The middle housing of a 40 mm square servomotor holds the stator and leads its heat (40 W) to the front flange. Datum: the axis and the front face, z to the rear, angles from x.

- Flange at z 0, with a spigot 35.57 mm in diameter and 1.8 mm long. Rear bracket at z 39, with a 2.1 mm slot for a dowel at radius 19, 120°.
- Stator stack 37 mm 0/-0.07, starting at z 6.5 and running past the rear face. Peak torque 1.67 N m.
- The stack has a 2.1 mm notch centred at radius 19, 120°. The flange has a 2.1 mm locating hole at radius 20.2, 120°.
- Two M2.5 tie screws pass at (-16.7, 13.6) and opposite.
- M4 x 12 mounting screws at radius 23, 45° and 225°, enter from behind. Their 7 mm heads need free room to z 14.
- Watertight at both ends, with anaerobic sealant in the joints; 30,000 a year.

Everything but the ends is one constant section, so I extrude it in 6063-T6, which also conducts heat well. The two passages for the tie screws, 3.2 mm wide, come with the profile.

The bore is 36.95 mm. A large stack is 0.05 mm tight and a small one slightly loose, so the frame is shrunk on with epoxy in the bore. A neck of 35.6 mm takes the spigot and leaves a shoulder at z 6.5 that stops the stack. The walls at the flats are 1.5 mm.

Two corners are hollowed for the mounting screws. The hollows keep the same 1.5 mm wall, which is too close for a 7 mm head, so a 7.2 mm relief runs 15 mm back from the front. It leaves 0.9 mm over the stack.

Two reamed holes take 2 mm dowels. The rear one breaks into the bore, so that its dowel keys the stack.

CAD program (build123d, mm):

```python
"""Frame. Sizes named *_AT are measured along the axis from the motor's mounting face, which lies 7 mm in front of z = 0."""

from math import cos, radians, sin, tan
from build123d import *

SIDE = 40
CORNER_R = 2.5
EDGE_R = 1
FRAME_AT = 7
BRACKET_AT = 46
DRAFT = 0.6  # degrees; only the default of slope(), not used on this part
LEAD_IN, REAMER_SHORT = 0.3, 0.5
FRAME_COVE = (21.5, 21.5, 10.4)  # centre and radius of the coves; their floor leaves the same wall and sealing land as the flats
HEAD_ROOM_D, HEAD_ROOM_L = 7.2, 15  # relief in the frame's coves for the heads of M4 x 12 cap screws
TIE_XY = (-16.7, 13.6)
TIE_VOID_D = 3.2
DOWEL_D = 2
DOWEL_L = 8
DOWEL_OUT = 2.2
DOWEL_END_ROOM = 0.4
DOWEL_ANGLE = 120
FRONT_DOWEL_R, REAR_DOWEL_R = 20.2, 19  # the front one clocks the flange; the rear one stands into the bore, and keys stack, frame and bracket
BOLT_CIRCLE = 46
NECK_BORE = 35.6
STATOR_D = 37
STATOR_PRESS = 0.05
STACK_AT = 13.5
HALF = SIDE / 2
FRAME_L = BRACKET_AT - FRAME_AT
FRAME_BORE = STATOR_D - STATOR_PRESS
MIN_Z = (Align.CENTER, Align.CENTER, Align.MIN)


def polar(r, angle):
    return r * cos(radians(angle)), r * sin(radians(angle))


def opposite(xy):
    """A point and its twin across the axis."""
    return [(xy[0], xy[1]), (-xy[0], -xy[1])]


def slope(length, angle=DRAFT):
    return length * tan(radians(angle))


BOLT_XYS = opposite(polar(BOLT_CIRCLE / 2, 45))
FRONT_DOWEL_XY = polar(FRONT_DOWEL_R, DOWEL_ANGLE)
REAR_DOWEL_XY = polar(REAR_DOWEL_R, DOWEL_ANGLE)


def outline(inset=0.0, cove=FRAME_COVE, crest=CORNER_R, rise=0.0):
    """The housing's section: a square with two round corners and two coves. crest: radius of the corner at -x, +y; rise: stock on the +y side."""
    half = HALF - inset
    with BuildSketch() as section:
        with Locations((0, rise / 2)):
            Rectangle(2 * half, 2 * half + rise)
        with Locations(*opposite(cove)):
            Circle(cove[2] + inset, mode=Mode.SUBTRACT)
        fillet([v for v in section.vertices() if v.X * v.Y > 0], EDGE_R)
        fillet([v for v in section.vertices() if v.X > 0 > v.Y], CORNER_R)
        fillet([v for v in section.vertices() if v.X < 0 < v.Y], crest)
    return section.sketch


def turned(*points):
    """A half section of (radius, z) points, ready to revolve about Z; a third number rounds that corner."""
    with BuildSketch(Plane.XZ) as section:
        Polygon(*[p[:2] for p in points], align=None)
        for r, z, radius in (p for p in points if len(p) == 3):
            fillet(section.vertices().sort_by_distance((r, z, 0))[0], radius)
    return section.sketch


def reamed_hole(d, depth):
    """A blind hole below z = 0, of full size to this depth; the drill goes further."""
    deep = depth + REAMER_SHORT
    with BuildPart() as hole:
        revolve(turned((0, 0), (d / 2, 0), (d / 2, -deep), (0, -deep - slope(d / 2, 30))), Axis.Z)
    return hole.part


FLIP = Rot(180, 0, 0)

neck, bore, shoulder = NECK_BORE / 2, FRAME_BORE / 2, STACK_AT - FRAME_AT
with BuildPart() as frame:
    extrude(outline(), FRAME_L)
    revolve(turned((0, 0), (neck + LEAD_IN, 0), (neck, LEAD_IN), (neck, shoulder), (bore, shoulder), (bore, FRAME_L - LEAD_IN), (bore + LEAD_IN, FRAME_L), (0, FRAME_L)), Axis.Z, mode=Mode.SUBTRACT)
    with Locations(*opposite(TIE_XY)):
        Hole(TIE_VOID_D / 2)
    with Locations(*BOLT_XYS):
        Cylinder(HEAD_ROOM_D / 2, HEAD_ROOM_L, align=MIN_Z, mode=Mode.SUBTRACT)
    with Locations(Pos(*FRONT_DOWEL_XY) * FLIP, Pos(*REAR_DOWEL_XY, FRAME_L)):
        add(reamed_hole(DOWEL_D, DOWEL_L - DOWEL_OUT + DOWEL_END_ROOM), mode=Mode.SUBTRACT)

result = frame.part
```
